Design the carrier for a vending kiosk's electrics, reached from behind. x runs right from the centreline, seen from behind; y is height above ground; millimetres.

- Ahead of it: a 30 mm rail centred at y 699.5, M5 threads at x 70 and 340.
- Below: the floor at y 114, M5 threads at x 100 and 200, 15 behind the rail's front face.
- 24 V supply: centre (135, 330), M4 threads 150 x 50, screws enter 4 at most.
- 12 V supply: (310, 330), M3 threads 77 x 105, 2 at most.
- M4 ears: computer (308, 475), 80 x 130; filter (325, 200), 75 high; fuse box (330, 612), 82 high; three drivers at x 70, 160, 250, y 610, 112 high.
- DIN rail: (150, 200), 236 wide.
- Controller: (135, 465), holes at x ±95 and 0, y ±50, 10 clear behind.

Load 4 kg. It needs an earth point. Dry. 200 yearly.

Everything sits on one flat face, so a single laser-cut sheet does it. I use 2 mm galvanised steel: it needs no paint, and bare zinc gives the earth screw good contact.

The plate is 357 mm wide and runs from the floor to y 712.5. Its lower edge is bent forward by 28 mm into a foot that reaches the floor screws under the rail. Two 6.6 mm holes at the top meet the rail. Held at both ends, it carries 4 kg easily.

Units with ears get 6 mm holes for M4 rivet nuts, so they can be changed from behind with the plate in place. The two supplies have their own threads, so their screws come from the front, 4.5 and 3.4 mm holes, and they go on before the plate is fitted. Six 4.2 mm holes take pressed standoffs for the controller.

The model, in CadQuery:

```python
"""Electrics plate, drawn lying on its front face: x and y are the brief's, and z = 0 is the face that meets the rail. z here points to the kiosk's rear, and y points up it."""

import cadquery as cq

SIDES = (-1, 1)
CLEAR = {3: 3.4, 4: 4.5, 5: 5.5, 6: 6.6, 8: 9}
GAUGE = 2
RIVET_NUTS = {4: (6, 10), 5: (7, 12), 8: (11, 16)}  # hole and length
STANDOFF_HOLE = 4.2
TUBE = 30
FLOOR_Z, FLOOR_T = 110, 4
FLOOR_TOP = FLOOR_Z + FLOOR_T
RAIL_BOLTS = (70, 340)
PLATE_EARTH = (358, 135)
DECK_Z, DECK_T = 716, 1.5
SUPPLY_24, SUPPLY_12, COMPUTER, FILTER, BOARD, DIN_RAIL = (135, 330), (310, 330), (308, 475), (325, 200), (135, 465), (150, 200)
DRIVERS, FUSE_BOX, FUSE_BOX_HOLES = [(x, 610) for x in (70, 160, 250)], (330, 612), (0, 82)
SUPPLY_24_HOLES, SUPPLY_12_HOLES, COMPUTER_HOLES, FILTER_HOLES, DRIVER_HOLES, DIN_HOLES = (150, 50), (77, 105), (80, 130), (0, 75), (0, 112), (236, 0)
BOARD_HOLES = [(x, y) for x in (-95, 0, 95) for y in (-50, 50)]
ELECTRICS_FEET = (100, 200)


def grid(dx, dy, centre=(0, 0)):
    """The corners of a rectangle; two points if one side is 0."""
    return sorted({(centre[0] + a * dx / 2, centre[1] + b * dy / 2) for a in SIDES for b in SIDES})


LEG_Z = DECK_Z - DECK_T
UNIT_SCREWS = grid(*COMPUTER_HOLES, COMPUTER) + grid(*FILTER_HOLES, FILTER) + grid(*FUSE_BOX_HOLES, FUSE_BOX) + [p for driver in DRIVERS for p in grid(*DRIVER_HOLES, driver)]

X0, X1 = 15, 372
TOP = LEG_Z - 2
FLANGE = 28
BEND = 2 * GAUGE  # outside radius

# Sheet with its lower edge folded down
plate = (
    cq.Workplane("YZ", origin=(X0, 0, 0))
    .moveTo(TOP, GAUGE)
    .lineTo(FLOOR_TOP + BEND, GAUGE)
    .tangentArcPoint((FLOOR_TOP, GAUGE - BEND), relative=False)
    .lineTo(FLOOR_TOP, GAUGE - FLANGE)
    .lineTo(FLOOR_TOP + GAUGE, GAUGE - FLANGE)
    .lineTo(FLOOR_TOP + GAUGE, GAUGE - BEND)
    .tangentArcPoint((FLOOR_TOP + BEND, 0), relative=False)
    .lineTo(TOP, 0)
    .close()
    .extrude(X1 - X0)
)

# Holes through the sheet
plate = (
    plate.copyWorkplane(cq.Workplane("XY", origin=(0, 0, GAUGE)))
    .pushPoints([(x, LEG_Z - TUBE / 2) for x in RAIL_BOLTS])
    .hole(CLEAR[6])
    .pushPoints(grid(*SUPPLY_24_HOLES, SUPPLY_24) + [PLATE_EARTH])
    .hole(CLEAR[4])
    .pushPoints(grid(*SUPPLY_12_HOLES, SUPPLY_12))
    .hole(CLEAR[3])
    .pushPoints(UNIT_SCREWS + grid(*DIN_HOLES, DIN_RAIL))
    .hole(RIVET_NUTS[4][0])
    .pushPoints([(BOARD[0] + x, BOARD[1] + y) for x, y in BOARD_HOLES])
    .hole(STANDOFF_HOLE)
)

# Holes through the flange
plate = (
    plate.copyWorkplane(cq.Workplane("XZ", origin=(0, FLOOR_TOP, 0)))
    .pushPoints([(x, -TUBE / 2) for x in ELECTRICS_FEET])
    .hole(CLEAR[6], 8)
)

result = plate
```
